- Two frame tubes of a wheelchair, each 40 x 2.5 mm, meet end to end with a 1.5 mm gap. This part lines them up and supports the joint from inside.
- Inside diameter of both tubes: 35 mm. From the middle of the gap they run straight for 263 mm one way and 110 mm the other.
- The gap is closed by a weld all round.
- Worst bending at the joint: about 420 N m, when the rear casters stall at a kerb.
- Needed: 800 a year. It is shut inside the tube for life.

It must slide into both tubes and back the weld, so I turn a plain sleeve from S355, the grade of the tubes, which welds to them without trouble.

The outside is 34.8 mm, 0.2 under the bore, so it enters by hand yet keeps the tubes in line. At 80 mm long it reaches about 39 mm into each, one tube diameter, and stays well clear of the bend on the short side.

The bore is 29 mm. The 2.9 mm wall is thicker than the tube's, so the weld root has metal behind it. 420 N m puts about 160 MPa into the tube (modulus 2,600 mm³), under half of the 355 MPa at which S355 yields. The weld must carry that by itself, so it has to go through the full wall. The sleeve takes no share: it is held only at the seam, and over its 39 mm reach the tube bends by about 0.03 mm, less than the 0.1 mm of play a side. The outer ends have 1 mm chamfers to find the bore.

CAD program (build123d, mm):

```python
"""Seam sleeve."""

import math
from functools import cache
from build123d import *

TUBE_D = 40
TUBE_WALL = 2.5
SEAM_SLEEVE = (29, 80)


def closed(corners):
    """A face from corners that are each a point or the three points of an arc, joined by lines."""
    edges = []
    for this, following in zip(corners, corners[1:] + corners[:1]):
        if (this[-1] - following[0]).length < 1e-3:
            following[0] = this[-1]
        else:
            edges.append(Edge.make_line(this[-1], following[0]))
    face = Face(Wire(edges + [Edge.make_three_point_arc(*c) for c in corners if len(c) == 3]))
    return face if face.normal_at().Z > 0 else -face


def outline(*corners):
    """A polygon through (x, y) or (x, y, radius)."""
    points, rounded = [Vector(c[0], c[1]) for c in corners], []
    for k, (corner, point) in enumerate(zip(corners, points)):
        if len(corner) < 3:
            rounded.append([point])
            continue
        back, on = (points[k - 1] - point).normalized(), (points[(k + 1) % len(points)] - point).normalized()
        half = math.acos(back.dot(on)) / 2
        leg = corner[2] / math.tan(half)
        rounded.append([point + back * leg, point + (back + on).normalized() * corner[2] * (1 / math.sin(half) - 1), point + on * leg])
    return closed(rounded)


def turned(*profile, cuts=()):
    """A profile of (radius, z) revolved about z, less further cuts."""
    with BuildPart() as part:
        with BuildSketch(Plane.XZ):
            add(outline(*profile))
        revolve(axis=Axis.Z)
        for cut in cuts:
            add(cut, mode=Mode.SUBTRACT)
    return part.part


def sleeve(d, inside, length, edge=0.5, cuts=()):
    """A turned bush with broken edges; inside 0 makes it a solid boss."""
    r, hole = d / 2, inside / 2
    return turned((hole, 0), (r - edge, 0), (r, edge), (r, length - edge), (r - edge, length), (hole, length), cuts=cuts)


@cache
def make_seam_sleeve():
    """It lines up the two tubes, and backs their butt weld."""
    return sleeve(TUBE_D - 2 * TUBE_WALL - 0.2, *SEAM_SLEEVE, edge=1)


result = make_seam_sleeve()
```
